Above a robot's elbow motor, this part carries the cable conduit's end, the user ports and the cover's roof. Origin: elbow axis, at the feet; mm.
- Posts: M4 threads at (16.9, ±41.7) and (−3.9, ±44.8), z 0.
- Top face: z 57.
- Conduit fitting: M40 at (11, 0). Its lock nut, 46 across flats, is tightened from below with a socket.
- Ports: M10 at (62, ±8) and (46, 0), nuts 12 across flats.
- Push button: M12 at (77, 0), 23 deep behind the face.
- Roof screws: M3 nuts, pressed into 4.2 holes, at (−17, ±14.5) and (49.5, ±14.5).
- Two motors stand beyond x 34, up to z 28. The one on −y has an encoder socket that reaches back to x 30.2 (y −32.6 to −14.6, z 13 to 22) and a plug in it to x 24.2 (y −31.6 to −15.6). For its belt, this motor slides up to 2 mm towards −x, and with that 0.5 mm towards −y.
- The conduit swivels ±141°; a hand may lean on the roof.
- 1,000 a year.

A top face 57 mm above four posts, with holes in both, is a hat of bent sheet. I cut it by laser from 1.9 mm DC01 and make four bends at 2 mm inside radius: two legs, each with a foot turned outward.

The legs stand 65.2 mm apart inside, so a socket for the 46 mm lock nut goes between them. They run only from x −9 to 27, which keeps them 7 mm off the motors' bodies. The encoder socket on −y sets that end. Its motor can slide 2 mm nearer for its belt, which brings the socket from x 30.2 to 28.2, and there it would run 1.3 mm into a leg that went on to x 29.5. Ending both legs and their feet at x 27 leaves 1.2 mm to the socket at the worst. The plug still lies beside the leg on −y, 1 mm from its inner face, and 0.5 mm when the motor is slid all the way. The top reaches over the motors to x 85.5 as a flat tongue that narrows towards the button. It carries the ports and leaves 27 mm above the motors, enough for the button's 23 mm.

All top holes are cut in the flat, so the fitting, ports and roof nuts keep their places to each other whatever the bends do. Steel lets the M3 nuts be pressed in, and the cover can be screwed down from above. The feet have 4.5 mm holes, which take up bending error at the posts.

The model, in OpenSCAD:

```openscad
// Conduit support. A hat of sheet steel; origin on the elbow axis, at its feet.

$fn = 96;
eps = 0.01;

CLEAR_4 = 4.5;
CLINCH_D = 4.2;
PORT_D = 10;
FITTING_2_X = 11;
FITTING_2_Z = 407;
FITTING_THREAD = 40;
ELBOW_PCD = 90;
POST_TURNS = [68, 95, 265, 292];
ROOF_SCREWS = [for (x = [-17, 49.5], s = [-1, 1]) [x, s * 14.5]];
ROOF_PORTS = [[62, -8], [62, 8], [46, 0]];
BUTTON_AT = [77, 0];
BUTTON_D = 12;

// conduit support; a 46 mm socket goes between its legs, which end short of the sliding motor's encoder socket
HAT_T = 1.9;
HAT_W = 69;
HAT_FOOT_Z = 350;
HAT_X = [-9, 27];
HAT_BEND = 2;
HAT_TOP = [[-22, 19, 4], [54, 19.5, 0], [69, 15.5, 0], [85.5, 7, 4]];  // x, y, corner radius
HAT_FOOT_Y = 50;

POSTS = [for (a = POST_TURNS) ELBOW_PCD / 2 * [cos(a), sin(a)]];
HAT_H = FITTING_2_Z - HAT_FOOT_Z;
HAT_FOOT = [
    [HAT_X[0], 0],
    [HAT_X[1], 0],
    [HAT_X[1], HAT_FOOT_Y - 6, 3],
    [HAT_X[1] - 24, HAT_FOOT_Y, 3],
    [HAT_X[0], HAT_FOOT_Y, 3]
];
HAT_FLAT_Y = HAT_W / 2 - HAT_T - HAT_BEND;  // where the bends begin

// The arc of radius r that rounds corner p between its neighbours a and b.
function corner(a, p, b, r) =
    let (
        u = (a - p) / norm(a - p),
        v = (b - p) / norm(b - p),
        half = acos(u * v) / 2,
        c = p + (u + v) / norm(u + v) * r / sin(half),
        from = p + u * r / tan(half) - c,
        start = atan2(from.y, from.x),
        sweep = sign(cross(v, u)) * (180 - 2 * half),
        n = ceil($fn * abs(sweep) / 360)
    )
    [for (i = [0 : n]) c + r * [cos(start + sweep * i / n), sin(start + sweep * i / n)]];

// A face through [x, y] or [x, y, corner radius].
module outline(points) {
    n = len(points);
    xy = [for (p = points) [p.x, p.y]];
    polygon([
        for (i = [0 : n - 1])
            let (r = len(points[i]) > 2 ? points[i][2] : 0)
            each r > 0 ? corner(xy[(i + n - 1) % n], xy[i], xy[(i + 1) % n], r) : [xy[i]]
    ]);
}

module bore(d, z0, z1, at = [[0, 0]]) {
    for (p = at)
        translate([p.x, p.y, z0 - eps])
            cylinder(d = d, h = z1 - z0 + 2 * eps);
}

// The flat top of the conduit support; the two legs leave it at y = +-HAT_FLAT_Y.
module hat_top() {
    half = [
        HAT_TOP[0],
        [HAT_X[0], HAT_FLAT_Y, 0],
        [HAT_X[1], HAT_FLAT_Y, 0],
        HAT_TOP[1],
        HAT_TOP[2],
        HAT_TOP[3]
    ];
    outline(concat(
        [for (p = half) [p.x, -p.y, p[2]]],
        [for (i = [len(half) - 1 : -1 : 0]) half[i]]
    ));
}

w = HAT_W / 2;
t = HAT_T;
r = HAT_BEND;
leg = [
    [HAT_FLAT_Y - 1, HAT_H - t],
    [w - t, HAT_H - t, r],
    [w - t, 0, r + t],
    [HAT_FOOT_Y + eps, 0],
    [HAT_FOOT_Y + eps, t],
    [w, t, r],
    [w, HAT_H, r + t],
    [HAT_FLAT_Y - 1, HAT_H]
];

module hat_leg() {
    intersection() {
        translate([HAT_X[0] - eps, 0, 0])
            rotate([90, 0, 90])
                linear_extrude(HAT_X[1] - HAT_X[0] + 2 * eps)
                    outline(leg);
        translate([0, 0, -eps])
            linear_extrude(HAT_H + 2 * eps)
                outline(HAT_FOOT);
    }
}

module hat() {
    difference() {
        union() {
            hat_leg();
            mirror([0, 1, 0]) hat_leg();
            translate([0, 0, HAT_H - t])
                linear_extrude(t)
                    hat_top();
        }
        bore(FITTING_THREAD + 0.4, 0, HAT_H, [[FITTING_2_X, 0]]);
        bore(PORT_D + 0.3, 0, HAT_H, ROOF_PORTS);
        bore(BUTTON_D + 0.2, 0, HAT_H, [BUTTON_AT]);
        bore(CLINCH_D, 0, HAT_H, ROOF_SCREWS);
        bore(CLEAR_4, 0, t, POSTS);
    }
}

hat();
```
